- A swivel castor sits in an opening of a vehicle's deck. This part closes the opening from above and holds the castor.
- Datum: the swivel axis and the deck's top face.
- Deck: 12 mm steel, opening 142 mm across the vehicle by 180 mm along it.
- Castor: top plate 140 × 110 × 10 mm, flush with the deck's top, with holes for M10 at 105 × 80 mm.
- Load: 13.5 kN upward from the wheels, which trail 45 mm from the axis in any direction.
- The empty vehicle, 2,200 kg, is also hoisted at its four castors, by DIN 580 M20 eye bolts with 30 mm shanks. An eye bolt must seat on its collar and not press on the castor.
- 120 a year, for a dry hall.

The castor pushes this part up off the deck, so its screws carry the vehicle. Four M10 screws at ±83 and ±68 mm go into the deck's 12 mm. Each takes 3.4 kN of the direct load, and the trailing wheels add up to 2.9 kN to one of them. They are locked, because they shake with the wheels.

The eye bolt sets the thickness. A 30 mm shank in 35 mm of steel leaves 5 mm under its tip, so the collar seats first. The M20 thread runs through the centre.

At 200 × 212 mm the lid overlaps the opening by 29 mm at the sides and 16 mm at the ends. Four more M10 screws hold the castor's plate, with nuts below. All eight heads are countersunk, so the top stays flat. S355 flat bar needs only two saw cuts, mitred at 30°, and a drill jig.

The model, in FreeCAD:

```python
"""Castor lid. The swivel axis is x = y = 0, with x across the vehicle; z = 0 is the floor, and the deck's top face lies at z = 190."""

import math
import FreeCAD as App
import Part
from FreeCAD import Vector

DECK_Z = 190
CASTOR_LID = (200, 212)
CASTOR_LID_T = 35
CASTOR_LID_SLOPE = 30
CASTOR_PLATE_T = 10
DOWN = Vector(0, 0, -1)
CLEARANCE = {3: 3.4, 4: 4.5, 5: 5.5, 6: 6.6, 8: 9, 10: 11, 12: 13.5, 16: 17.5}


def pm(size, about=0):
    """Two places, evenly to both sides."""
    return about - size, about + size


def grid(xs, ys, z):
    return [Vector(x, y, z) for x in xs for y in ys]


def clear(points, d, grip):
    """Clearance holes, with their countersinks."""
    holes = []
    for p in points:
        holes.append(Part.makeCylinder(CLEARANCE[d] / 2, grip, p, DOWN))
        holes.append(Part.makeCone(1.12 * d, d / 2, 0.62 * d, p, DOWN))
    return holes


CASTOR_SCREWS = grid(pm(52.5), pm(40), DECK_Z + CASTOR_LID_T)  # castor plate 140 x 110, holes 105 x 80
LIFTING_EYE = Vector(0, 0, DECK_Z + CASTOR_LID_T)  # to hoist, but not to tow, as the pull must stay within 45 degrees of the shank: an eye bolt DIN 580 M20 seats on its collar, with 5 left under its shank of 30
CASTOR_LID_SCREWS = grid(pm(83), pm(68), DECK_Z + CASTOR_LID_T)

foot, slope = CASTOR_LID[1] / 2, CASTOR_LID_T * math.tan(math.radians(CASTOR_LID_SLOPE))
x = -CASTOR_LID[0] / 2
outline = Part.makePolygon([
    Vector(x, foot, DECK_Z),
    Vector(x, foot - slope, DECK_Z + CASTOR_LID_T),
    Vector(x, slope - foot, DECK_Z + CASTOR_LID_T),
    Vector(x, -foot, DECK_Z),
    Vector(x, foot, DECK_Z),
])
lid = Part.Face(outline).extrude(Vector(CASTOR_LID[0], 0, 0))

holes = clear(CASTOR_SCREWS, 10, CASTOR_LID_T + CASTOR_PLATE_T)
holes += clear(CASTOR_LID_SCREWS, 10, CASTOR_LID_T)
holes.append(Part.makeCylinder(20 / 2, CASTOR_LID_T, LIFTING_EYE, DOWN))
lid = lid.cut(holes).removeSplitter()

result = lid
Part.show(result)
```
